Round the edge of a toy quadcopter runs a strip of lamps. This part spreads their light to all sides and takes the bumps in their place, from the side and from below.

- Path: rim line of radius 73.4 − 0.8 cos 4θ + 2.7 cos 8θ mm. Heights are from the floor.
- Below: the lower frame's flat top, z 26, which ends at the rim line.
- Behind: the upper shell's skirt, 1 mm inside the rim line; lamps stand 0.55 mm out from it, centred on z 28.2, on a strip 2.7 mm wide. The deck's edge lies on the rim line from z 29.8 up, but for a flat on the −x lobe, 9 mm long and up to 0.4 mm inside the line, where the shell's gate is cut.
- Pockets in the shell, open downward, 0.73 mm high: eight T-shaped, 21° either side of the x and y axes, neck 2.6 and head 4.2 mm wide, reaching 2.8 mm inward; sixteen straight, 5° either side of every 45° line, 8.4 mm wide, reaching 2.9 mm inward.
- 100,000 a year, indoor use.

A hollow cover would dent onto the lamps, so I make the band solid: a half-round of 2.2 mm radius, from z 26 to 30.4. PP is milky by nature and takes knocks without cracking. The half-round is widest at mid-height, which gives the mould its parting line on the outside.

At the foot a lip, 0.7 mm high, runs 1 mm inward to the skirt. The upper back meets the deck's edge. A side blow goes through these two, and the lamps stay nearly half a millimetre behind the band. At the gate's flat the band bridges 9 mm, and a hard blow there can bend its upper back in, perhaps for good, until the flat catches it after nearly half a millimetre. The lip holds the foot, so at the lamps' height the band moves in by 0.3 mm at most, still short of them.

Eight T-shaped anchors on the lip fill the T pockets with 0.1 mm of play and stop the band from pulling outward. Sixteen tabs, 8 mm wide, run under the shell in the straight pockets, so a blow from below can't lift the lip onto the lamps. Once the shells are closed, nothing else has to hold it.

The part in FreeCAD (millimetres):

```python
"""Light band. A milky half-round with a lip at its foot, swept round the rim one lobe at a time."""

import math
import FreeCAD as App
import Part
from FreeCAD import Vector

SEAM = 26  # upper shell on lower frame
RIM_R, RIM_WAVE_4, RIM_WAVE_8 = 73.4, -0.8, 2.7
BAND_R = 2.2
BAND_Z = SEAM + BAND_R
BAND_LIP = 0.7
BAND_LEAN = 0.07
SKIRT = 1
ANCHOR_ANGLE = 21
ANCHOR_NECK = (0.8, 1.9, 2.4)
ANCHOR_HEAD = (1.8, 2.7, 4)
BAND_TAB_ANGLE = 5
BAND_TAB = (0.8, 2.7, 8)


def polar(radius, degrees):
    return radius * math.cos(math.radians(degrees)), radius * math.sin(math.radians(degrees))


RIM_STEPS = [90 + 7.5 * k for k in range(48)]


def closed_spline(points, parts=1):
    """A smooth ring through the points, in so many edges."""
    ring = Part.BSplineCurve()
    ring.interpolate(Points=points, PeriodicFlag=True, Parameters=[float(k) for k in range(len(points) + 1)])
    ends = [k * len(points) / parts for k in range(parts + 1)]
    return Part.Wire([ring.toShape(a, b) for a, b in zip(ends, ends[1:])])


def rim_place(degrees):
    """A place on the rim line; its x axis is the outward normal."""
    a = math.radians(degrees)
    radius = RIM_R + RIM_WAVE_4 * math.cos(4 * a) + RIM_WAVE_8 * math.cos(8 * a)
    rate = -4 * RIM_WAVE_4 * math.sin(4 * a) - 8 * RIM_WAVE_8 * math.sin(8 * a)
    turn = degrees - math.degrees(math.atan2(rate, radius))
    return App.Placement(Vector(*polar(radius, degrees), 0), App.Rotation(Vector(0, 0, 1), turn))


def block(start, end, width, low, high):
    """A block reaching from `start` to `end` inside the rim line."""
    return Part.makeBox(end - start, width, high - low, Vector(-end, -width / 2, low))


def anchor_places():
    return [rim_place(90 * k + side * ANCHOR_ANGLE) for k in range(4) for side in (-1, 1)]


def anchors(low, high):
    """The light band's eight anchors."""
    anchor = block(*ANCHOR_NECK, low, high).fuse(block(*ANCHOR_HEAD, low, high)).removeSplitter()
    return [anchor.transformed(place.toMatrix()) for place in anchor_places()]


def band_tabs(low, high):
    """The light band's sixteen tabs."""
    tab = block(*BAND_TAB, low, high)
    return [
        tab.transformed(rim_place(45 * k + side * BAND_TAB_ANGLE).toMatrix()) for k in range(8) for side in (-1, 1)
    ]


lip = BAND_LIP - BAND_R
rim = [rim_place(a).Base + Vector(0, 0, BAND_Z) for a in RIM_STEPS]
line = closed_spline(rim, 8)


def section_point(out, up):
    """A point of the band's section, which stands across the start of the line."""
    return Vector(0, rim[0].y + out, BAND_Z + up)


arc = Part.Arc(section_point(0, -BAND_R), section_point(BAND_R, 0), section_point(BAND_LEAN, BAND_R)).toShape()
corners = [(BAND_LEAN, BAND_R), (0, lip), (-SKIRT, lip), (-SKIRT, -BAND_R), (0, -BAND_R)]
sides = Part.makePolygon([section_point(*p) for p in corners])
section = Part.Wire([arc] + sides.Edges)

band = line.makePipeShell([section], True, False)
band = band.multiFuse(anchors(SEAM, SEAM + BAND_LIP) + band_tabs(SEAM, SEAM + BAND_LIP))

result = band.removeSplitter()
Part.show(result)
```
